A cable chain rolls in a steel tray along the side of a moving gantry girder. Brackets hold the tray off the girder's web.

Heights are from the tray's underside, distances from the web's outer face.
- The tray is 290 mm wide and lies from 108 to 398 mm out.
- The web is 8 mm structural steel, from 39 mm above to 321 mm below.
- The web has 240 mm holes at 335 mm pitch, centred 97 mm below. A bracket must land between two holes.
- Tray, chain and cables weigh about 90 kg on three brackets. A fitter may also stand on the tray's outer edge: 1,000 N on one bracket.
- The girder moves in bursts of 5 m/s², indoors.
- Six a year.

The holes leave 95 mm of solid web between them, so an upright plate on edge fits there easily. I cut it by laser from 10 mm S355, which welds straight to web and tray.

The top edge is level and 398 mm long, so it carries the tray's full width. The root runs 301 mm down the web and stops 20 mm above the web's lower edge. That gives a long weld against the fitter's 1,000 N × 398 mm = 398 N m.

Further out the moment falls, so the plate tapers: 110 mm deep at 130 mm from the web, and 40 mm at the tip. The stress peaks where the plate is 80 mm deep, 153 mm from the tip: 1,000 × 153 / (10 × 80² / 6) = 14 MPa. Strength is ample, and the plate needs no flange or fold.

The model, in build123d:

```python
"""Tray bracket.

x runs outward from the web's outer face, y upward from the hall floor. The tray's underside lies at y = 547."""

from build123d import *

BEAM = (200, 100, 12, 18)
BED_T = 8
SHIM_T = 5.5
CARRIAGE_H = 60
RIDE_H = CARRIAGE_H + SHIM_T
PLATE_T = 20
FLOOR_TRACK_Z = PLATE_T + BEAM[1] + BED_T
GANTRY_X = 295
TRUCK_Z = FLOOR_TRACK_Z + RIDE_H
WEB_X = 789
WEB_T = 8
GIRDER_FLANGE = (120, 12)
WEB_Z = TRUCK_Z + PLATE_T + GIRDER_FLANGE[1]
Y_CHAIN_AT = (1345, -250, 550)
TRAY_W = 290
TRAY_T = 3
TRAY_BRACKET_T = 10

reach, top = Y_CHAIN_AT[0] + TRAY_W / 2 - GANTRY_X - WEB_X - WEB_T, Y_CHAIN_AT[2] - TRAY_T
with BuildPart() as bracket:
    with BuildSketch():
        Polygon((0, WEB_Z + 20), (90, WEB_Z + 20), (130, top - 110), (reach, top - 40), (reach, top), (0, top), align=None)
    extrude(amount=TRAY_BRACKET_T)

result = bracket.part
```
